On the front of a stabilizer's mounting plate, a changeover switch selects regulated or direct mains. Its lugs reach through to the back, where one phase has to get from its common lug to the terminal for the outgoing cable.

- Datum: the lug's M10 bolt, on the lug's top face. x runs right, y to the back, z up.
- Lug: 25 mm wide, ending at y 15. The plate's back is at y −23.
- Terminal: M10 bolt at x 174, y 83, on a seat at z 95. The cable's stud is 32 mm further right.
- The terminal box's wall is at x 152, with a window from z 82 to 112.
- Another live bar, 25 mm wide, runs front to back straight above the lug, its underside at z 95.
- The neighbouring phases run 48 mm apart.
- A fuse holder for the voltmeter's wire is screwed on from below by M4; its foot is 10 mm wide.
- 228 A continuous, 17 kA peak in a short circuit, 380 V.
- Yearly need: 300.

The terminal is 95 mm higher than the lug, but another live bar blocks the way straight up. The bar therefore goes sideways first. It runs back from the lug, turns right on edge, rises 71 mm to the right of the lug, and turns right again into the terminal box. The riser clears the bar above by 56 mm.

The section is 25 × 5 mm copper, as wide as the lug: 228 A/125 mm² = 1.8 A/mm². The bend on edge has an inside radius of 25 mm, one bar width, and the two flat bends 5 mm. Both ends lie flat on their seats, with 11 mm holes 12.5 mm from the edge. At the terminal that keeps the bar's end well back from the cable's stud.

The voltmeter's fuse gets its own tapped M4 hole, so the main joint stays undisturbed. It is 30 mm from the lug's bolt, which puts the holder's foot 10 mm clear of the lug.

Joints are tinned and the rest is epoxy-coated.

CAD program (CadQuery, mm):

```python
"""Output bar L3."""

import cadquery as cq

SKIN_T = 1.5
WIDTH = 1000
SHELF_TOPS = (1040, 1384)
BLOCK_IN = 68
TERMINAL_PITCH = 48
TERMINAL_BED = 22
LINK_BACK = 4
LINK_Y = 16
TERMINAL_Z = SHELF_TOPS[1] + SKIN_T
BAR_W, BAR_T, BAR_END = 25, 5, 12.5
SENSE_SCREW, SENSE_OFF = 4, 30  # a control wire's fuse has a tapped hole of its own, so far from the bar's joint
GEAR_PLATE_Y = -180
BUS_Z = TERMINAL_Z + TERMINAL_BED + BAR_T / 2
BAR_BOLT_X = WIDTH / 2 - BLOCK_IN - LINK_BACK - LINK_Y
LANES = [(lane - 1.5) * TERMINAL_PITCH for lane in range(4)]  # from front to back; at the output L3, L2, L1, N
LUG_HOLE_IN = 25
LUG_Y = GEAR_PLATE_Y + LUG_HOLE_IN
POLE_PITCH = 48
CHANGEOVER_X = 190
CHANGEOVER_ROWS = (95, 0, -95)
CHANGEOVER_Z = BUS_Z - BAR_T - CHANGEOVER_ROWS[0]
POLE_XS = [CHANGEOVER_X + pole * POLE_PITCH for pole in (-1, 0, 1)]
RISER_X = 309
CLEAR = {3: 3.4, 4: 4.5, 5: 5.5, 6: 6.6, 8: 9, 10: 11, 12: 13.5}

# Centre-line radius of a bend: inside it has one width on edge, and one thickness flat.
EDGE_BEND, FLAT_BEND = 1.5 * BAR_W, 1.5 * BAR_T

CHANGEOVER_BAR_ZS = [CHANGEOVER_Z + row + BAR_T for row in CHANGEOVER_ROWS]

phase = 2

# From the changeover's common row up to the output block, with the start of the route as the origin
y = LANES[2 - phase] - (LUG_Y - BAR_END)
riser_x = RISER_X - POLE_XS[phase]
bolt_x = BAR_BOLT_X - POLE_XS[phase]
end_x = bolt_x + BAR_END
top_z = BUS_Z - CHANGEOVER_BAR_ZS[1]
w, t = BAR_W / 2, BAR_T / 2
mid_x = (EDGE_BEND + riser_x - FLAT_BEND) / 2  # on the straight between the edge bend and the riser

# Lug end and the bend on edge, drawn in plan
lug_end = (
    cq.Workplane("XY")
    .moveTo(-w, 0)
    .lineTo(w, 0)
    .lineTo(w, y - EDGE_BEND)
    .tangentArcPoint((EDGE_BEND, y - w), relative=False)
    .lineTo(mid_x, y - w)
    .lineTo(mid_x, y + w)
    .lineTo(EDGE_BEND, y + w)
    .tangentArcPoint((-w, y - EDGE_BEND), relative=False)
    .close()
    .extrude(t, both=True)
)

# Riser with its two flat bends, drawn from the side
riser = (
    cq.Workplane("XZ", origin=(0, y, 0))
    .moveTo(mid_x, -t)
    .lineTo(riser_x - FLAT_BEND, -t)
    .tangentArcPoint((riser_x + t, FLAT_BEND), relative=False)
    .lineTo(riser_x + t, top_z - FLAT_BEND)
    .tangentArcPoint((riser_x + FLAT_BEND, top_z - t), relative=False)
    .lineTo(end_x, top_z - t)
    .lineTo(end_x, top_z + t)
    .lineTo(riser_x + FLAT_BEND, top_z + t)
    .tangentArcPoint((riser_x - t, top_z - FLAT_BEND), relative=False)
    .lineTo(riser_x - t, FLAT_BEND)
    .tangentArcPoint((riser_x - FLAT_BEND, t), relative=False)
    .lineTo(mid_x, t)
    .close()
    .extrude(w, both=True)
)

# Bolts at both ends, and the screw of the voltmeter's fuse
result = (
    lug_end.union(riser)
    .copyWorkplane(cq.Workplane("XY", origin=(0, 0, top_z + t)))
    .pushPoints([(0, BAR_END), (bolt_x, y)])
    .hole(CLEAR[10])
    .copyWorkplane(cq.Workplane("XY", origin=(0, 0, top_z + t)))
    .pushPoints([(0, BAR_END + SENSE_OFF)])
    .hole(SENSE_SCREW)
)
```
